Two parallel robot rods are drawn together by a tension spring. This piece links one end of the spring to one rod. The datum is the axis of two rollers, one on each side of the rod.

- Each roller has a groove 3 mm wide and 7.4 mm across at its floor. The grooves' centres lie 12.5 mm either side of the rod's middle.
- The rod's sleeve between them is 18.5 mm across.
- The spring's eye, of 2.5 mm wire and 9 mm inside, must bear 26.25 mm from the roller axis. The eye is nearly shut.
- It pulls with 177 N, and with 270 N for a moment during fitting. The spring may be stretched by only about 4 mm more to get the piece on.
- The piece rocks by 45 degrees on the rollers.
- Splashes; 3,600 a year.

One bent wire can pass both sides of the rod, hook on both rollers and thread through a shut eye. I use 2.5 mm hard-drawn 301 stainless, which fits the 3 mm grooves and doesn't rust.

The hooks are bent to 7.5 mm inside, so they rock freely on the 7.4 mm grooves. They wrap half a turn and end in tails of only 1.5 mm. Longer tails would need more stretch to pass over the rollers.

The legs run 25 mm apart, which leaves 2 mm between wire and sleeve on each side. They turn inward only after 16.8 mm, beyond the sleeve, and meet in a vee that keeps the eye in the middle. Its apex lies 27.5 mm out on the wire's centreline, 26.25 mm at its inner side.

Without help from the grooves, the apex bends under 135 N x 12.5 mm during fitting. That is about 1,100 MPa, which hard-drawn spring wire bears and soft wire wouldn't.

CAD program (FreeCAD, mm):

```python
"""Spring bracket. Two hooks about the x axis, and a vee whose apex lies on +y."""

import math
import FreeCAD as App
import Part
from FreeCAD import Vector

PIN_FLAT = 8
ROLLER_LONG = 8
GROOVE_D = 7.4
GROOVE_W = 3
WIRE, APEX, BRACKET_BEND = 2.5, 27.5, 5


def polar(r, degrees):
    return r * math.cos(math.radians(degrees)), r * math.sin(math.radians(degrees))


GROOVE_Z = ROLLER_LONG - 2 - GROOVE_W / 2
HOOK_R, HOOK_WRAP, HOOK_TAIL = (GROOVE_D + WIRE) / 2 + 0.05, 180, 1.5  # the tails are short, so that the hooks pass over the rollers without overstretching the spring
BRACKET_HALF = PIN_FLAT + GROOVE_Z
BRACKET_TILT = math.degrees(math.asin(HOOK_R / APEX))
BRACKET_REACH = math.sqrt(APEX**2 - HOOK_R**2)
BRACKET_VEE = 55  # each leg turns in by so much


def bracket_legs():
    """Straight lengths of the wire: from a hook to its knee, and from there to the bend at the apex."""
    v = math.radians(BRACKET_VEE)
    knee, apex = (BRACKET_BEND * (1 - math.cos(v)), BRACKET_BEND * math.sin(v)), (BRACKET_BEND * math.cos(v), BRACKET_BEND * (1 - math.sin(v)))
    slant = (BRACKET_HALF - knee[0] - apex[0]) / math.sin(v)
    return BRACKET_REACH - knee[1] - apex[1] - slant * math.cos(v), slant


def bracket_steps():
    """The wire from end to end, as (feed, turn about the wire, bend, radius)."""
    leg, slant = bracket_legs()
    return [(HOOK_TAIL, 0, HOOK_WRAP, HOOK_R), (leg, 90, BRACKET_VEE, BRACKET_BEND), (slant, 0, 180 - 2 * BRACKET_VEE, BRACKET_BEND), (slant, 0, BRACKET_VEE, BRACKET_BEND), (leg, -90, HOOK_WRAP, HOOK_R), (HOOK_TAIL, 0, 0, 0)]


def bracket_start():
    """Where the wire begins, its heading, and the side of its first bend."""
    along, up = Vector(0, *polar(1, -BRACKET_TILT)), Vector(0, *polar(1, 90 - BRACKET_TILT))
    return Vector(BRACKET_HALF, 0, 0) - up * HOOK_R + along * HOOK_TAIL, along * -1, up


at, heading, side = bracket_start()
profile = Part.Wire(Part.makeCircle(WIRE / 2, at, heading))
path = []
for feed, turn, bend, radius in bracket_steps():
    end = at + heading * feed
    path.append(Part.LineSegment(at, end).toShape())
    at = end
    if bend:
        side = App.Rotation(heading, turn).multVec(side)
        centre, about = at + side * radius, heading.cross(side)
        half, full = App.Rotation(about, bend / 2), App.Rotation(about, bend)
        end = centre - full.multVec(side) * radius
        path.append(Part.Arc(at, centre - half.multVec(side) * radius, end).toShape())
        at, heading, side = end, full.multVec(heading), full.multVec(side)

result = Part.Wire(path).makePipeShell([profile], True, False)
Part.show(result)
```
